Each of a spraying drone's four legs ends in a 20 mm tube, which this part fixes to the flat underside of the frame. The tube leans 23.15° from the vertical. Two M5 screws come down through the frame, in line with the lean, and reach 11 mm below its underside. Measured from the point where the tube's axis meets that face, they stand 4 mm against the lean and 9 mm with it. The tube begins 22 mm down its own axis and has cross holes for M4 bolts at 36 and 55 mm, which run in the plane of the lean. A 3 g landing puts 280 N on the foot, up to 71 mm to one side of the joint, so about 20 N·m reaches it. It is wet with spray in use. Yearly need: 2,000.

A slanted cut does most of the work. I saw 26 mm round bar of 6061-T6 at the leg's 23.15°, so the cut face lies flat on the frame and the bar points down the leg. No casting tool is needed, and one pattern serves all four legs.

The bore is 20.2 mm and 42 mm deep, which leaves 2.9 mm of wall and holds the tube over two diameters. Its mouth is chamfered for entry. Above it the bar stays solid for the two M5 threads, each 12 mm deep. About 4 mm of metal remains between the deeper hole and the bore.

The landing's 20 N·m pries over the 13 mm from the screws to the face's edge: 1.5 kN, shared by two M5.

The M4 bolts cross the bar through 4.5 mm holes. Flat seats of 10 mm, 1.2 mm deep, give heads and nuts a square rest on the round surface. The part is anodised against the spray.

The part in CadQuery (millimetres):

```python
"""Leg socket. z = 0 is the face under the deck; the leg splays toward +x."""

import math
import cadquery as cq

SIDES = (-1, 1)
SKID_D = 20
SKID_LEAN = 11
LEG_RAKE = 20.5
LEG_SOCKET_D, LEG_SOCKET_L, LEG_SOCKET_HEAD, LEG_SCREWS, LEG_CROSS_SCREWS = 26, 64, 22, (-4, 9), (36, 55)
SPOT_D, SPOT_FACE = 10, 1.2  # flat seats for cross screws and their nuts
PITCH = {5: 0.8}


def cos(angle):
    return math.cos(math.radians(angle))


def tan(angle):
    return math.tan(math.radians(angle))


LEG_SPLAY = math.degrees(math.acos(cos(SKID_LEAN) * cos(LEG_RAKE)))


def tapped(m, thread):
    """The room that a tapped hole leaves, down from z = 0."""
    r = (m - PITCH[m]) / 2
    depth = thread + 3 * PITCH[m]
    return (
        cq.Workplane("XZ")
        .polyline([(0, 0), (m / 2, 0), (m / 2, -thread), (r, -thread), (r, -depth), (0, -depth - r / tan(59))])
        .close()
        .revolve(360, (0, 0), (0, 1))
    )


# The socket upright, with the leg's axis on z
socket = (
    cq.Workplane("XY")
    .workplane(offset=-LEG_SOCKET_L)
    .circle(LEG_SOCKET_D / 2)
    .extrude(LEG_SOCKET_L + 10)
    .faces("<Z")
    .workplane()
    .hole(SKID_D + 0.2, LEG_SOCKET_L - LEG_SOCKET_HEAD)
    .faces("<Z")
    .edges(cq.selectors.RadiusNthSelector(0))
    .chamfer(0.6)
)

# Cross screws and their seats
cross = [(0, -s) for s in LEG_CROSS_SCREWS]
socket = socket.cut(cq.Workplane("YZ").pushPoints(cross).circle(4.5 / 2).extrude(LEG_SOCKET_D, both=True))
for side in SIDES:
    socket = socket.cut(
        cq.Workplane("YZ")
        .workplane(offset=side * (LEG_SOCKET_D / 2 - SPOT_FACE))
        .pushPoints(cross)
        .circle(SPOT_D / 2)
        .extrude(side * 2 * SPOT_FACE)
    )

# Splayed, and cut off flat under the deck
socket = socket.rotate((0, 0, 0), (0, 1, 0), -LEG_SPLAY)
socket = socket.cut(cq.Workplane("XY").box(100, 100, 50, centered=(True, True, False)))

for x in LEG_SCREWS:
    socket = socket.cut(tapped(5, 12).translate((x, 0, 0)))

result = socket
```
